Design the piece that turns a screw's rotation into the 9 mm travel of a capacitor's plunger.

- The stainless screw is M8 × 0.75, oiled, and turned by hand.
- The plunger is a steel sleeve, 17.96 mm outside, with an M12 × 1 thread 17 mm deep in its end. It can't turn.
- At one end of travel this part lands on a fixed bronze ring, 18.5 mm inside and 24 mm outside, through which the sleeve slides.
- At the other end it meets two adjustable M3 screw points on a 22.2 mm circle.
- It moves in a 26 mm bore.
- The plunger's position against the landing face must be adjustable at assembly, and then stay put.
- The plunger pulls with up to 100 N. Forced stops give 450 N.
- Make 3,000 a year.

The nut has to run on stainless steel, take the stops and allow trimming. Phosphor bronze runs well on an oiled steel screw, and all its faces are round, so it is turned.

An M12 × 1 shank screws into the sleeve, and one turn moves the landing face by 1 mm. That is the trim. Two M3 lock screws, 15 mm apart, pass through the flange and press on the sleeve's end to jam the thread. On that circle their points land wholly on the sleeve's rim.

The flange is 25 mm across, so it covers both the ring and the stop points, and clears the bore by 0.5 mm all round. It is 4 mm thick, which gives the lock screws eight turns. The M8 thread runs through flange and shank, 19 mm in all, so wear is spread over some 25 turns. A 2 mm neck under the flange frees the thread's end.

The model, in FreeCAD:

```python
"""Drive nut."""

import FreeCAD as App
import Part
from FreeCAD import Vector

FINE_DEPTH = 0.7
SCREW_D = 8
NUT_D, NUT_L, NUT_NECK_L = 12, 15, 2
NUT_FLANGE_D = 25
NUT_FLANGE_T = 4
LOCK_PCD = 15
GRUB_D = 3

body = Part.makeCylinder(NUT_D / 2, NUT_L - NUT_NECK_L, Vector(0, 0, -NUT_L))
bottom_edges = [e for e in body.Edges if abs(e.CenterOfMass.z + NUT_L) < 1e-4]
body = body.makeChamfer(FINE_DEPTH, bottom_edges)

neck = Part.makeCylinder(NUT_D / 2 - FINE_DEPTH, NUT_NECK_L, Vector(0, 0, -NUT_NECK_L))

# The grub holes touch the outside of the body, so only the flange is drilled
flange = Part.makeCylinder(NUT_FLANGE_D / 2, NUT_FLANGE_T)
for x in (LOCK_PCD / 2, -LOCK_PCD / 2):
    flange = flange.cut(Part.makeCylinder(GRUB_D / 2, NUT_FLANGE_T + 2, Vector(x, 0, -1)))

nut = body.multiFuse([neck, flange])
nut = nut.cut(Part.makeCylinder(SCREW_D / 2, NUT_L + NUT_FLANGE_T + 2, Vector(0, 0, -NUT_L - 1)))

result = nut.removeSplitter()
Part.show(result)
```
